The front half of a robot's lower body is a flared skirt that hides the drive, glows red from lamps inside, and comes off for battery changes.

Datum: floor under the vertical axis; x left, y rearward, angles from x toward y.
- It meets the rear half in the plane y = 0, where a joining strip with a 1 mm web sits.
- Bottom: tabs at radius 223.1, M4 screws at 220 and 320°, z 104. They also hold a 2 mm band round the outside of the hem, of 226.35 mm inner radius, from z 96 to 121.
- Top: it fits over an oval spigot of the waist ring, about 284 × 204 mm, with its edge at z 840 and two M4 screws at x ±118.4, y −66.5, z 830.
- Inside, a deck of 126 mm radius lies at z 240, with electronics above it. Their wires reach out to about 120 mm from the axis at z 286, and up to z 300 only near the middle.
- Two rangefinders look out at x ±78, z 211, each through 36 × 58 mm.
- A bumper plug, 7.5 mm across, enters at −4°, z 114.5.
- Indoors, knocked by feet and chairs. Twenty a year.

A shell 744 mm high that must glow evenly wants one thin, translucent skin without joints. I vacuum-form it from 4 mm opal PETG, which thins to about 2.5 mm over the plug. PETG dents before it cracks, which suits chair legs.

The joint plane runs through the widest line of every section. From there each section only narrows toward the front, so the shell pulls straight off its plug, although it draws in at the knee and widens again at the hips.

The bell stays at a radius of 226 mm up to about z 118, to pass over the tabs with 0.4 mm of play, then sweeps in round the electronics, about 8 mm clear of their wires at z 286, to 97 mm half width at z 465.

After forming, the edges are trimmed, the side edge 0.5 mm short of the joint plane for half the strip's web. The windows are routed with 6 mm corners, which don't start cracks. The screw holes are 4.5 mm and the bumper's hole 8 mm.

The model, in build123d:

```python
"""Skirt front."""

import math
from bisect import bisect
from functools import cache
from itertools import accumulate
from build123d import *

SPINE_Y = 15  # the widest line of the shell above (TORSO) lies this far behind the vertical axis
SHELL_WALL = 2.5
SEAM = 1
HEM_Z = 96
BAND_Z0 = 840
BAND_Z1 = 868
BELL_R = 226


def centred(mid, *rows):
    """Rows of a skin that is symmetric about x = 0, from (z, half width, front, back, fullness)."""
    return tuple((z, -half, half, front, back, mid, n) for z, half, front, back, n in rows)


SKIRT = centred(0, *[(z, r, -r, r, 2) for z, r in ((60, BELL_R), (90, BELL_R), (118, BELL_R), (135, 220), (160, 204), (210, 172), (270, 138), (335, 112))],
                (400, 99, -96, 95, 2), (465, 97, -90, 88, 2), (550, 109, -90, 93, 2.1), (630, 131, -94, 104, 2.2), (700, 146, -99, 113, 2.3),
                (765, 152, -101, 117, 2.4), (815, 148, -99, 115, 2.4), (870, 140, -94, 110, 2.4))
TORSO = centred(SPINE_Y, (845, 142, -95, 111, 2.4), (890, 138, -93, 108, 2.4), (940, 130, -89, 101, 2.4), (995, 124, -87, 96.5, 2.4), (1045, 127, -91, 99, 2.5),
                (1095, 135, -94, 102.5, 2.7), (1125, 142, -92, 103.5, 2.8), (1155, 155, -85, 103, 2.8), (1190, 164, -73, 99, 2.7), (1222, 160, -60, 93, 2.6),
                (1246, 143, -51, 86, 2.4), (1261, 112, -45, 79, 2.2), (1272, 78, -41, 73, 2), (1280, 56, -39, 69, 2), (1288, 44, -36, 65, 2), (1300, 36, -31, 60, 2))
CLEAR = {3: 3.4, 4: 4.5, 5: 5.5, 6: 6.6, 8: 9}
HEM_SCREW_Z = 104
HEM_PLAY = 0.35
TAB_ANGLES = (40, 140, 220, 320)
BUMPER_Z = 114.5
BUMPER_LEAD = -4
BUMPER_HOLE = 8
WINDOW_X, WINDOW_Z, WINDOW, WINDOW_R = 78, 211, (36, 58), 6
BAND_SCREWS = ((SKIRT, BAND_Z0 - 10), (TORSO, BAND_Z1 + 10))
CUT, KEEP = Mode.SUBTRACT, Mode.INTERSECT
Y = Vector(0, 1, 0)
Z = Vector(0, 0, 1)
FAR = 2000


@cache
def stations(rows):
    """How far along the skin each row lies, from 0 to 1, and the rate at which its sizes change there."""
    steps = [math.hypot(b[0] - a[0], max(abs(v - u) for u, v in zip(a[1:5], b[1:5]))) for a, b in zip(rows, rows[1:])]
    steps = [h / sum(steps) for h in steps]
    rates = [[(v - u) / h for u, v in zip(a, b)] for a, b, h in zip(rows, rows[1:], steps)]
    inner = [[(p * k + q * h) / (h + k) if p * q else 0 for p, q in zip(a, b)] for a, b, h, k in zip(rates, rates[1:], steps, steps[1:])]
    return [0, *accumulate(steps)], [rates[0], *inner, rates[-1]]


def row_at(rows, s):
    run, slopes = stations(rows)
    k = min(max(bisect(run, s) - 1, 0), len(rows) - 2)
    h = run[k + 1] - run[k]
    t = (s - run[k]) / h
    return [(1 + 2 * t) * (1 - t) ** 2 * a + t * (1 - t) ** 2 * h * p + t * t * (3 - 2 * t) * b + t * t * (t - 1) * h * q
            for a, b, p, q in zip(rows[k], rows[k + 1], slopes[k], slopes[k + 1])]


def skin_point(rows, s, angle):
    z, x0, x1, y0, y1, mid, n = row_at(rows, s)
    c, d = math.cos(math.radians(angle)), math.sin(math.radians(angle))
    r = (abs(c) ** n + abs(d) ** n) ** (-1 / n)
    return Vector((x0 + x1) / 2 + (x1 - x0) / 2 * r * c, mid + (y1 - mid if d > 0 else mid - y0) * r * d, z)


def skin_normal(rows, s, angle):
    around = skin_point(rows, s, angle + 0.5) - skin_point(rows, s, angle - 0.5)
    return around.cross(skin_point(rows, s + 0.002, angle) - skin_point(rows, s - 0.002, angle)).normalized()


def station_at(rows, z):
    low, high = 0, 1
    for _ in range(30):
        s = (low + high) / 2
        low, high = (s, high) if row_at(rows, s)[0] < z else (low, s)
    return s


def on_skin(rows, z, angle):
    """The tangent plane at that height and angle round the skin: x level, y up the skin, z outward."""
    s = station_at(rows, z)
    normal = skin_normal(rows, s, angle)
    return Plane(skin_point(rows, s, angle), Z.cross(normal), normal)


def skin_rings(rows, inset, sections=48, around=32):
    """Rings of points on the skin, moved inward by inset."""
    for i in range(sections + 1):
        s, points = i / sections, []
        for k in range(around):
            angle = 360 * k / around
            step = skin_normal(rows, s, angle) * inset
            points.append(skin_point(rows, s, angle) - step)
        if i in (0, sections):
            level = sum(p.Z for p in points) / around
            points = [Vector(p.X, p.Y, level) for p in points]
        yield points


@cache
def body(rows, inset=0.0):
    """The smooth solid through the rows."""
    return Solid.make_loft([Wire([Edge.make_spline(ring, periodic=True, parameters=list(range(len(ring) + 1)))]) for ring in skin_rings(rows, inset)])


def block(x0, x1, y0, y1, z0, z1):
    return Solid.make_box(abs(x1 - x0), abs(y1 - y0), abs(z1 - z0), Plane((min(x0, x1), min(y0, y1), min(z0, z1))))


def rod(start, way, d, length):
    return Solid.make_cylinder(d / 2, length, Plane(start, z_dir=way))


def layer(rows, outer, inner, within):
    """What lies between two insets of a skin, inside a trimming solid."""
    with BuildPart() as skin:
        add(body(rows, outer))
        add(within, mode=KEEP)
        add(body(rows, inner), mode=CUT)
    return skin.part


def polar(r, angle):
    return Vector(r * math.cos(math.radians(angle)), r * math.sin(math.radians(angle)), 0)


BAND_SPOTS = [[on_skin(rows, z, a) for a in TAB_ANGLES] for rows, z in BAND_SCREWS]
BUMPER_SPOT = Plane(polar(BELL_R, BUMPER_LEAD) + Z * BUMPER_Z, z_dir=polar(1, BUMPER_LEAD))


def window_face(x, z, size, grown=0.0):
    with BuildSketch(mode=Mode.PRIVATE) as window:
        with Locations((x, z)):
            RectangleRounded(size[0] + 2 * grown, size[1] + 2 * grown, WINDOW_R + grown)
    return window.face()


def through(face, y0, y1):
    """A face drawn in (x, z), run from y0 to y1."""
    return Solid.extrude(Plane.XZ.offset(-y0) * face, Y * (y1 - y0))


def skirt_screws(side):
    hem = [Plane(polar(BELL_R + HEM_PLAY, a) + Z * HEM_SCREW_Z, z_dir=polar(1, a)) for a in TAB_ANGLES]
    return [p for p in hem + BAND_SPOTS[0] if p.origin.Y * side > 0]


with BuildPart() as shell:
    add(layer(SKIRT, 0, SHELL_WALL, block(-FAR, FAR, -SEAM / 2, -FAR, HEM_Z, BAND_Z0)))
    add([through(window_face(s * WINDOW_X, WINDOW_Z, WINDOW), 0, -FAR) for s in (1, -1)], mode=CUT)
    add([rod(p.origin + p.z_dir, -p.z_dir, CLEAR[4], 6) for p in skirt_screws(-1)], mode=CUT)
    add(rod(BUMPER_SPOT.offset(1).origin, -BUMPER_SPOT.z_dir, BUMPER_HOLE, 6), mode=CUT)

result = shell.part
```
